This part is the floor and both end walls of the chassis of a four-wheel outdoor robot; 30 are needed a year. Sizes run from the robot's middle (x across, y along) and from the ground.

- Two side plates are welded on, with inner faces at x ±156.8. Their lower edge is level at 120 mm up to y ±280, then rises straight to 145 at y ±425.4. Below that line each has two keels, between y ±122 and ±285, which reach down to 90. The side plates' top is at 215.
- Each end carries a bumper against its outer face at y ±425.4, on two M8 bolts at x ±120, height 168. A bumper may push with 1,030 N.
- The body cover rests on both ends at height 218.2, on M6 bolts at x ±112, y ±398, put in from below. Cover and chassis are both weldments.
- Two batteries, 10 kg together, stand in the middle, within x ±98 and y ±132. Cross members are welded to the floor at y ±134 to 137, and a stop beside the batteries at x ±99.5 to 102.7, within y ±45.
- A separate plate covers the underside on M5 screws: x ±148 at y ±90 and ±258, and x 0 and ±148, 125 mm up each slope.
- Mud and rain; low mass matters.

Floor, slopes, end walls and the ledges for the cover follow one another along a single strip, so I fold them from one 3.2 mm steel sheet with six bends. That leaves the long seams to the side plates to weld. Mild steel welds easily to them and is powder coated with the finished chassis.

The ends turn inward as flanges at 218.2 mm, which carry the cover and stiffen the end walls above the bumper bolts. The cover's holes are 7.6 mm for M6, because two weldments never match exactly.

As another plate closes the underside, the floor may be open. Fourteen windows with 12 mm corners take out about 168,000 mm², or 4.2 kg. What stays are ribs, among them 30 mm under each cross member and 24 mm across the middle, where the batteries meet. The slopes' windows also let a spanner reach the cover's bolts. The 6.4 mm holes take pressed-in M5 nuts.

CAD program (CadQuery, mm):

```python
"""Tub pan."""

import cadquery as cq

SHEET = 3.2
BEND_R = 4
CLEAR = {3: 3.4, 4: 4.5, 5: 5.5, 6: 6.6, 8: 9}  # ISO 273 medium holes
CLINCH = {3: (4.2, 6.3, 1.5), 4: (5.4, 7.9, 2), 5: (6.4, 8.7, 2), 6: (8.7, 11, 4)}  # self-clinching nuts: hole, body, height
TUB_HALF, TUB_TOP = 160, 215  # over the sides
FLOOR_Z, FLOOR_END, RAMP_TOP = 120, 280, 145
END_FLANGE_Y = 386
WINDOW_R = 12
BATTERY_WINDOW = (0, 64, 176, 104)  # x, y, width, length
FLOOR_WINDOWS = [BATTERY_WINDOW, (123.5, 64, 31, 104), (0, 175.5, 278, 59), (0, 244, 278, 46)]  # mirrored both ways
RAMP_WINDOW = (73, 71, 132, 118)  # the same, up the ramp; the ledge bolts are reached through it
TUB_IN = TUB_HALF - SHEET
FLANGE_NOTCH = (190, 24)
BELLY_SCREW_X = 148
BELLY_SCREW_Y = (90, 258)
BELLY_SCREW_UP = 125
LEDGE_BOLT = (112, 398)
PROFILE = 38.1
LENGTH = 927
BUMPER_Z = 168
BUMPER_BOLT_X = 120
TUB_END = LENGTH / 2 - PROFILE
BOTH = (1, -1)
RAMPS = [cq.Plane((0, e * FLOOR_END, FLOOR_Z), (e, 0, 0), (0, e * (FLOOR_Z - RAMP_TOP), TUB_END - FLOOR_END)) for e in BOTH]


def mirrored(half):
    """A run of points from y > 0, completed about the middle."""
    return [(-a, b) for a, b in reversed(half)] + half


def window(width, length, radius=WINDOW_R):
    """A round-cornered cutter, one sheet thick."""
    return cq.Workplane().box(width, length, SHEET, centered=(True, True, False)).edges("|Z").fillet(radius).val()


rim = TUB_TOP + SHEET

# floor, ramps, end walls and the flanges that carry the shell
pan = (
    cq.Workplane("YZ", origin=(-TUB_IN, 0, 0))
    .polyline(mirrored([(FLOOR_END, FLOOR_Z), (TUB_END, RAMP_TOP), (TUB_END, rim)]))
    .close()
    .extrude(2 * TUB_IN)
    .edges("|X")
    .fillet(BEND_R + SHEET)
    .faces("|X")
    .shell(-SHEET)
)
pan = pan.cut(
    cq.Workplane(origin=(0, 0, TUB_TOP)).box(2 * TUB_HALF, 2 * END_FLANGE_Y, SHEET, centered=(True, True, False))
)

floor = cq.Workplane(origin=(0, 0, FLOOR_Z))
for x, y, width, length in FLOOR_WINDOWS:
    pan = pan.cut(floor.rarray(2 * x or 1, 2 * y, 2 if x else 1, 2).eachpoint(window(width, length), True))
for y in BELLY_SCREW_Y:
    pan = pan.cut(floor.rarray(2 * BELLY_SCREW_X, 2 * y, 2, 2).circle(CLINCH[5][0] / 2).extrude(SHEET))

for ramp in RAMPS:
    x, y, width, length = RAMP_WINDOW
    pan = pan.cut(cq.Workplane(ramp).pushPoints([(-x, y), (x, y)]).eachpoint(window(width, length), True))
    pan = pan.cut(
        cq.Workplane(ramp)
        .pushPoints([(k * BELLY_SCREW_X, BELLY_SCREW_UP) for k in (-1, 0, 1)])
        .circle(CLINCH[5][0] / 2)
        .extrude(SHEET)
    )

pan = pan.cut(
    cq.Workplane(origin=(0, 0, TUB_TOP))
    .rarray(2 * LEDGE_BOLT[0], 2 * LEDGE_BOLT[1], 2, 2)
    .circle(CLEAR[6] / 2 + 0.5)  # with play for the two weldments
    .extrude(SHEET)
)
pan = pan.cut(
    cq.Workplane("XZ")
    .pushPoints([(-BUMPER_BOLT_X, BUMPER_Z), (BUMPER_BOLT_X, BUMPER_Z)])
    .circle(CLEAR[8] / 2)
    .extrude(LENGTH / 2, both=True)
)
notch = window(FLANGE_NOTCH[0], 2 * (END_FLANGE_Y + FLANGE_NOTCH[1]), 8)
pan = pan.cut(cq.Workplane(obj=notch).translate((0, 0, TUB_TOP)))

result = pan
```
